This is the lower half of the upper arm in a worn sensing arm. It continues a square tube and carries the joint that lets the forearm twist. It should also look like armour.

Datum: centre of the tube's lower end, measuring down unless stated.

- Tube: 28.6 square, with 2.3 mm pilots in its front and rear faces, 8 and 32 above the end.
- Twist axis: the tube's own. Bearings 12 x 21 x 5 at 19–24 and 36–41.
- Sensor: its plate, 28 across, seats at 12, held by two 2.2 mm screws on opposite sides, 13.7 from the axis and 55 degrees off the outboard line. Its can, 16.5 across, fills the space up to the tube, with lugs 17.5 to the inboard side and a lead to bring out there.
- Leads: three more, 2.4 thick, run down the inboard side to elbow and grip, and are tied here with the sensor's.
- The forearm link's cup, 29.2 bore and 36 outside, comes up to 35. Its 90 degree lug fills 27–35 and faces outboard at mid travel. Travel: 90 degrees each way.
- A key must reach the pivot's set screw at 31, from outboard; at mid travel a 3.2 mm hole in the lug lets it pass.
- Load: 14.2 N m of tilt at the twist joint, about 15 N m at the tube's end; 11.3 N m about the twist axis where the travel ends.
- 20 a year, one shape for left and right.

Structure and armour can be one piece here: an eight-sided tube of sintered PA12, 48 x 46 mm and 93 mm long, with 2 mm walls. The large section is stiff for its weight, and it hides sensor and joint.

At the top, inner blocks and ribs grip the square tube with 0.15 mm on each side. Four screws, two in front and two behind, go into the tube's pilots.

The twist boss hangs in the middle on a web 4 mm thick, with four ribs above it. Its bearing seats are reamed, and their 17 mm spacing turns 14.2 N m into 835 N each. Outside the boss there is room for the link's cup, and a 90 degree sector meets its lug, leaving 180 degrees of travel. There 11.3 N m at a radius of 16.3 mm presses with about 690 N on 25 mm² of the sector's end: 27 MPa, against some 48 MPa that PA12 bears.

A hole through the outboard wall and its raised fin admits the key. Inboard, a slot lets the sensor's lead out, and a saddle takes the tie that holds it and the three leads that run on to elbow and grip.

The part in CadQuery (millimetres):

```python
"""Upper arm shell, drawn for the left arm and turned half round for the right.

The origin lies on the twist axis, 148 above the tube's lower end; z points up, x outboard and -y to the front.
The twist joint's own heights count down from the sensor's panel, 10 below the tube's end.
"""

import math
import cadquery as cq

RIGHT, LEFT = -1, 1
SIDES = {RIGHT: "right", LEFT: "left"}
RANGES = {"shoulder pitch": (-45, 135), "shoulder lift": (-10, 90), "arm twist": (-90, 90), "elbow": (0, 130)}  # of the robot that copies the worn arm
MASTER_RANGES = RANGES | {"shoulder pitch": (-60, 180), "shoulder lift": (-40, 180), "elbow": (0, 145)}  # the stops lie where a person's reach ends, or beyond
WALL = 2
LEAD_IN = 0.4
BOND = 0.03
PILOT_SMALL = 1.7
CLEAR = 3.2
PILOT_DEEP = 9
BEARING_6801 = (12, 21, 5)
SHOULDERS_6801 = (14, 19)
TIE_TUNNEL = (3.5, 2)
BOSS_D, BOSS_MOUTH = 28, 22
SENSOR_PLATE_T, SENSOR_SCREW_R, SENSOR_SCREW_ANGLE, SENSOR_EAR_D = 2, 13.7, 55, 5.5
PIVOT_SEAT = 9
PIVOT_SPANS = {"shoulder pitch": 25, "shoulder lift": 25, "arm twist": 17, "elbow": 17}
CUP_D = {"shoulder pitch": 40, "shoulder lift": 36, "arm twist": 36, "elbow": 36}
LUG_H = {"shoulder pitch": 10, "arm twist": 8, "elbow": 8}  # the shoulder lift has no lug
CUP_OVER = 6
STOP_GAP = 0.5
KEY_SCREW_Z = 21
TWIST_PANEL_Z = -158
ARM_TUBE = 28.575
ARM_TUBE_Z = (-148, -52)
SHELL_SCREWS_Z = (-116, -140)
SHELL_HALF_W, SHELL_HALF_D, SHELL_CORNER, SHELL_Z = 24, 23, 11, (-197, -104)
SENSOR_LEAD_D, LEADS_IN_ROW = 2.4, 3
SADDLE_L, SADDLE_W, SADDLE_DECK = 7.5, LEADS_IN_ROW * SENSOR_LEAD_D, 1.6
SADDLE_H = SADDLE_DECK + TIE_TUNNEL[1]
Z = cq.Vector(0, 0, 1)


def both(half):
    return -half, half


def about(middle, size):
    return middle - size / 2, middle + size / 2


def polar(r, angle):
    return r * math.cos(math.radians(angle)), r * math.sin(math.radians(angle))


def stop_angle(joint):
    """Lug and sector share what the travel leaves of the circle."""
    low, high = MASTER_RANGES[joint]
    return (360 - high + low) / 2


def pivot_seats(joint):
    return PIVOT_SEAT, PIVOT_SEAT + PIVOT_SPANS[joint]


def boss_end(joint):
    return pivot_seats(joint)[1] + BEARING_6801[2]


def cup_rim(joint):
    return boss_end(joint) - CUP_OVER


def lug_z(joint):
    return cup_rim(joint) - LUG_H[joint], cup_rim(joint)


def octagon(x, y, corner):
    return [(x[0] + corner, y[0]), (x[1] - corner, y[0]), (x[1], y[0] + corner), (x[1], y[1] - corner), (x[1] - corner, y[1]), (x[0] + corner, y[1]), (x[0], y[1] - corner), (x[0], y[0] + corner)]


def oblong(x, y):
    return [(x[0], y[0]), (x[1], y[0]), (x[1], y[1]), (x[0], y[1])]


def inset(outline, by):
    """An anticlockwise outline with every side moved inward."""
    moved = []
    for before, here, after in zip(outline[-1:] + outline[:-1], outline, outline[1:] + outline[:1]):
        a, b = (Z.cross(cq.Vector(*q) - cq.Vector(*p)).normalized() for p, q in ((before, here), (here, after)))
        corner = cq.Vector(*here) + (a + b) * (by / (1 + a.dot(b)))
        moved.append((corner.x, corner.y))
    return moved


def block(x, y, z):
    middle = (sum(x) / 2, sum(y) / 2, sum(z) / 2)
    return cq.Workplane("XY", origin=middle).box(abs(x[1] - x[0]), abs(y[1] - y[0]), abs(z[1] - z[0]))


def tapered(plan, neck):
    """A faceted body, straight up to the last 10 below its top."""
    return (
        cq.Workplane("XY", origin=(0, 0, low))
        .polyline(plan).close()
        .workplane(offset=high - 10 - low)
        .polyline(plan).close()
        .workplane(offset=10)
        .polyline(neck).close()
        .loft(ruled=True)
    )


SENSOR_HOLES = [polar(SENSOR_SCREW_R, turn * SENSOR_SCREW_ANGLE + half) for turn in (1, -1) for half in (0, 180)]  # two pairs; this part's sensor plate uses the first on both arms
PANEL = cq.Plane(origin=(0, 0, TWIST_PANEL_Z), xDir=(1, 0, 0), normal=(0, 0, -1))
PANEL_SECTION = cq.Plane(origin=(0, 0, TWIST_PANEL_Z), xDir=(1, 0, 0), normal=(0, 1, 0))  # y counts down from the panel


def pivot_boss(joint):
    """The inner link's half of a master pivot: two bearing seats and the sector that ends the travel."""
    boss = (
        cq.Workplane(PANEL)
        .workplane(offset=SENSOR_PLATE_T)
        .circle(BOSS_D / 2)
        .extrude(boss_end(joint) - SENSOR_PLATE_T)
        .pushPoints(SENSOR_HOLES)
        .circle(SENSOR_EAR_D / 2)
        .extrude(PILOT_DEEP + 1)
    )
    inner, outer = BOSS_D / 2 - 1, CUP_D[joint] / 2
    start, end = about(180, stop_angle(joint))
    foot, top = lug_z(joint)[0] - 3, cup_rim(joint) - STOP_GAP
    sector = (
        cq.Workplane(PANEL)
        .workplane(offset=foot)
        .moveTo(*polar(inner, start))
        .lineTo(*polar(outer, start))
        .threePointArc((-outer, 0), polar(outer, end))
        .lineTo(*polar(inner, end))
        .threePointArc((-inner, 0), polar(inner, start))
        .close()
        .extrude(top - foot)
    )
    return boss.union(sector)


def pivot_bore(joint):
    """Bearing seats with a lead-in at each mouth."""
    (near, far), end = pivot_seats(joint), boss_end(joint)
    seat, shoulder = (BEARING_6801[1] + BOND) / 2, SHOULDERS_6801[1] / 2
    return (
        cq.Workplane(PANEL_SECTION)
        .polyline([
            (0, SENSOR_PLATE_T),
            (BOSS_MOUTH / 2, SENSOR_PLATE_T),
            (BOSS_MOUTH / 2, near - 0.5),
            (seat + LEAD_IN, near - 0.5),
            (seat, near - 0.5 + LEAD_IN),
            (seat, near + BEARING_6801[2]),
            (shoulder, near + BEARING_6801[2]),
            (shoulder, far),
            (seat, far),
            (seat, end - LEAD_IN),
            (seat + LEAD_IN, end),
            (0, end),
        ])
        .close()
        .revolve(360, (0, 0), (0, 1))
    )


(low, high), socket = SHELL_Z, ARM_TUBE / 2 + 0.15
plan = octagon(both(SHELL_HALF_W), both(SHELL_HALF_D), SHELL_CORNER)
neck = octagon(both(SHELL_HALF_W - 4), both(SHELL_HALF_D - 3), SHELL_CORNER - 4)
web, step = TWIST_PANEL_Z - 11, oblong(both(SHELL_HALF_W - SHELL_CORNER), (low, -158))

shell = tapered(plan, neck).cut(tapered(inset(plan, WALL), inset(neck, WALL)))
for s in SIDES:
    shell = shell.union(block(both(10), (s * socket, s * (SHELL_HALF_D - 1)), (ARM_TUBE_Z[0] - 4, high - 7)))
    groove = (
        cq.Workplane("XZ", origin=(0, s * (SHELL_HALF_D + 1), 0))
        .polyline([(-3, -150), (3, -150), (8, -144), (8, high), (-8, high), (-8, -144)])
        .close()
        .extrude(s * 5)
    )
    shell = shell.cut(groove)
    shell = shell.union(block(both(10), (s * socket, s * (SHELL_HALF_D - 4)), (high - 8, high)))
    raised = (
        cq.Workplane("XZ", origin=(0, s * (SHELL_HALF_D - 1), 0))
        .polyline(step).close()
        .workplane(offset=-s * 2.5)
        .polyline(inset(step, 2)).close()
        .loft(ruled=True)
    )
    shell = shell.union(raised)
    rib_z = (web, TWIST_PANEL_Z - SENSOR_PLATE_T - 1)
    shell = shell.union(block((s * (BOSS_D / 2 - 1), s * (SHELL_HALF_W - 1)), both(1.2), rib_z))  # ribs of the boss
    shell = shell.union(block(both(1.2), (s * (BOSS_D / 2 - 1), s * (SHELL_HALF_D - 1)), rib_z))
    for y in (-9.5, 9.5):
        shell = shell.union(block((s * socket, s * (SHELL_HALF_W - 1)), about(y, WALL), (ARM_TUBE_Z[0], high - 10)))

shell = shell.union(cq.Workplane("XY", origin=(0, 0, web - 4)).polyline(inset(plan, 1)).close().extrude(4))

pilots = (
    cq.Workplane(PANEL)
    .workplane(offset=SENSOR_PLATE_T)
    .pushPoints(SENSOR_HOLES)
    .circle(PILOT_SMALL / 2)
    .extrude(PILOT_DEEP)
)
shell = shell.union(pivot_boss("arm twist")).cut(pivot_bore("arm twist")).cut(pilots)

fin = (
    cq.Workplane("YZ", origin=(SHELL_HALF_W + 2, 0, 0))
    .polyline([(-7, -192), (7, -192), (12, -180), (12, -130), (8, -122), (-8, -122), (-12, -130), (-12, -180)])
    .close()
    .extrude(3)
)
shell = shell.union(fin).union(block((SHELL_HALF_W - 1, SHELL_HALF_W + 3), both(5), (-172, -132)))

screws = (
    cq.Workplane("XZ")
    .pushPoints([(0, z) for z in SHELL_SCREWS_Z])
    .circle(CLEAR / 2)
    .extrude(SHELL_HALF_D, both=True)
)
shell = shell.cut(screws)

# The leads lie on the saddle's deck, and a cable tie passes under it: cut the tie, and a lead comes off with its plug.
deck = -SHELL_HALF_W - SADDLE_H
shell = shell.union(block((deck, 1 - SHELL_HALF_W), both(SADDLE_W / 2), about(-126, SADDLE_L)))
shell = shell.cut(block((deck + SADDLE_DECK, -SHELL_HALF_W), both(SADDLE_W / 2), about(-126, TIE_TUNNEL[0])))

shell = shell.cut(block((-SHELL_HALF_W, WALL - SHELL_HALF_W), both(7), about(TWIST_PANEL_Z + 3.5, 8)))  # way for the sensor's lead

# With the joint at mid travel, a hexagon key reaches the pivot's set screw through this hole.
key_way = cq.Workplane("YZ", origin=(0, 0, TWIST_PANEL_Z - KEY_SCREW_Z)).circle(CLEAR / 2).extrude(SHELL_HALF_W + 5)
shell = shell.cut(key_way)

result = shell
```
